Needed: the running surface for the wheels of a 22 g toy car on smooth indoor floors, 200,000 a year.

- It goes on a hard plastic rim by hand and stays on without glue. From the rim's inner face outward, the rim is 15 mm across, with a bead to 15.8 mm, 2.4 wide, centred at 3.2 mm. From 6.4 to 7.8 mm it steps down to 14 mm.
- The axle should run 10 to 10.5 mm above the floor.
- On one wheel a turning pinion comes within 0.95 mm of the rim's inner face, so nothing may stand out on that side.
- Drive: 0.065 N at the floor from two wheels that together carry 0.12 N.
- A leaning hand puts 47 N on one wheel for a moment.
- It should look like a road tyre. The maker's tools have no moving side cores.

The drive needs a friction coefficient of 0.065 / 0.12 = 0.54, so the tyre has to be soft. A thermoplastic elastomer gives that grip and runs in an ordinary moulding press.

The bore copies the rim's outline 0.25 mm smaller all round, so the tyre sits stretched by about 3%. Its groove closes over the bead and holds it sideways without glue. As moulded, the tyre is 20.5 mm across; on the rim its radius grows by nearly 0.2 mm and stays in the allowed band.

It is 8 mm wide, and its inner side is flush with the rim, clear of the pinion. The tread is crowned by 0.2 mm.

Three fine grooves, two rows of 24 slanted sipes and 36 notches on each shoulder give the look of a road tyre. All are 0.7 mm deep or less, so the soft ring can be stripped out of the tool without side cores.

The model, in FreeCAD:

```python
"""Tyre."""

from math import radians, tan
import FreeCAD as App
import Part
from FreeCAD import Vector

DRAFT = 1
AXLE_Z = 10.25
HUB_D = 15
HUB_W = 7.8
FACE_D = 14
FACE_STEP = 6.4
BEAD_Z, BEAD_W, BEAD_H = 3.2, 2.4, 0.4  # keeps the tyre on
TYRE_R, TYRE_W = AXLE_Z, 8
TYRE_STRETCH = 0.25  # the seat as moulded is this much smaller than the rim
TREAD_Z, TREAD_HALF, CROWN, SIDEWALL_R = 3.9, 2.9, 0.2, (9.3, 8.4)
GROOVE_W, GROOVE_H, GROOVE_PITCH = 0.3, 0.2, 2.1
SIPES, SIPE_L, SIPE_W, SIPE_H, SIPE_ANGLE = 24, 1.3, 1, 0.35, 45
NOTCHES, NOTCH_W, NOTCH_H, NOTCH_FROM = 36, 0.8, 0.7, 2.45

AXIS = Vector(0, 0, 1)


def lean(height, angle=DRAFT):
    return height * tan(radians(angle))


def rim_profile(less=0):
    """The outside of the hub, from its inner face to its outer one: the tyre's seat."""
    r, face_r = HUB_D / 2 - less, FACE_D / 2 - less
    points = [(r - lean(BEAD_Z), 0), (r, BEAD_Z - BEAD_W / 2), (r + BEAD_H, BEAD_Z - BEAD_W / 4), (r + BEAD_H + lean(BEAD_W / 4), BEAD_Z),
              (r + BEAD_H, BEAD_Z + BEAD_W / 4), (r, BEAD_Z + BEAD_W / 2), (r - lean(FACE_STEP - BEAD_Z), FACE_STEP),
              (face_r, FACE_STEP), (face_r - lean(HUB_W - FACE_STEP), HUB_W)]
    return [Vector(x, 0, z) for x, z in points]


def tread_sipe():
    run = lean(SIPE_L / 2, SIPE_ANGLE)
    points = [Vector(0, run - SIPE_W / 2, -SIPE_L / 2), Vector(0, run + SIPE_W / 2, -SIPE_L / 2),
              Vector(0, SIPE_W / 2 - run, SIPE_L / 2), Vector(0, -SIPE_W / 2 - run, SIPE_L / 2)]
    return Part.Face(Part.makePolygon(points + points[:1])).extrude(Vector(2 * SIPE_H, 0, 0))


def tangent_arc(start, end, tangent):
    """An arc that leaves start along the unit vector tangent."""
    chord = end - start
    length = chord.Length
    along = chord * (1 / length)
    middle = start + (along + tangent) * (length / (2 * (1 + along.dot(tangent))))
    return Part.Arc(start, middle, end).toShape()


def groove(r, z, height):
    """A ring of the given radial height, centred on radius r."""
    base = Vector(0, 0, z - GROOVE_W / 2)
    return Part.makeCylinder(r + height / 2, GROOVE_W, base).cut(Part.makeCylinder(r - height / 2, GROOVE_W, base))


seat, sipe = rim_profile(TYRE_STRETCH), tread_sipe()
shoulder_r, (inner_r, outer_r) = TYRE_R - CROWN, SIDEWALL_R
inner, outer = Vector(inner_r, 0, 0), Vector(outer_r, 0, TYRE_W)
crown_start = Vector(shoulder_r, 0, TREAD_Z - TREAD_HALF)
crown_end = Vector(shoulder_r, 0, TREAD_Z + TREAD_HALF)

crown = Part.Arc(crown_start, Vector(TYRE_R, 0, TREAD_Z), crown_end).toShape()
inner_wall = tangent_arc(crown_start, inner, crown.tangentAt(crown.FirstParameter) * -1)
outer_wall = Part.BSplineCurve()
outer_wall.interpolate(Points=[crown_end, outer], InitialTangent=crown.tangentAt(crown.LastParameter), FinalTangent=Vector(-1, 0, 0))
outer_side = tangent_arc(outer, seat[-1], Vector(-1, 0, 0))
profile = Part.Wire(Part.makePolygon([inner] + seat).Edges + [outer_side, outer_wall.toShape(), crown, inner_wall])
tyre = Part.Face(profile).revolve(Vector(0, 0, 0), AXIS, 360)

# three grooves all round
cuts = [groove(TYRE_R, TREAD_Z, 2 * GROOVE_H)]
for z in (TREAD_Z - GROOVE_PITCH, TREAD_Z + GROOVE_PITCH):
    cuts.append(groove(TYRE_R - CROWN / 2, z, GROOVE_H * 1.2))

# two rows of slanted sipes
for z in (TREAD_Z - GROOVE_PITCH / 2, TREAD_Z + GROOVE_PITCH / 2):
    placed = sipe.translated(Vector(TYRE_R - SIPE_H, 0, z))
    for i in range(SIPES):
        cuts.append(placed.rotated(Vector(0, 0, 0), AXIS, i * 360 / SIPES))

# a row of notches in each shoulder, open to the side
for z in (TREAD_Z - NOTCH_FROM - 1, TREAD_Z + NOTCH_FROM + 1):
    notch = Part.makeBox(2 * NOTCH_H, NOTCH_W, 2, Vector(TYRE_R - NOTCH_H, -NOTCH_W / 2, z - 1))
    for i in range(NOTCHES):
        cuts.append(notch.rotated(Vector(0, 0, 0), AXIS, i * 360 / NOTCHES))

result = tyre.cut(cuts)
Part.show(result)
```
